Two upright steel bands, both 1.52 mm thick, form a double-walled collar round the foot of a robot's lamp column; the outer is 396 mm across outside, the inner 304 mm across inside, and their upper edges are level. This part closes the gap between them. People lean there with up to 400 N on one hand, about 80 mm wide, cloths with disinfectant pass over it, and lamp tubes 28 mm thick are lifted out just inside the inner band, with their outer side 150 mm from the axis. Yearly need: 200.

A flat ring is enough. It lies on both bands and ends flush with their faces, so nothing projects toward a tube, which passes with only 2 mm to spare.

DC01 sheet of 1.52 mm matches the bands, so both sides of each weld heat alike. The free span between the bands is 43 mm. A hand spreading 400 N over a strip 80 mm wide bends it with 400 × 43/8 = 2,150 N mm; divided by 30.8 mm³, that is 70 MPa, which this soft steel bears without a dent.

The ring is laser-cut and welded along both edges. The welds are then dressed to a radius of 0.7 mm, which leaves no sharp corner for hands or cloths and no crevice for dirt. Powder coating follows on the finished collar, so the welds are covered too.

CAD program (CadQuery, mm):

```python
"""Collar top."""

import cadquery as cq

SKIN = 1.52
COLLAR_R = 198
COLLAR_BORE_R = 152
WELD_BLEND = 0.7  # the collar's corner welds are dressed round

result = (
    cq.Workplane("XY")
    .circle(COLLAR_R)
    .circle(COLLAR_BORE_R)
    .extrude(SKIN)
    .faces(">Z")
    .edges()
    .fillet(WELD_BLEND)
)
```
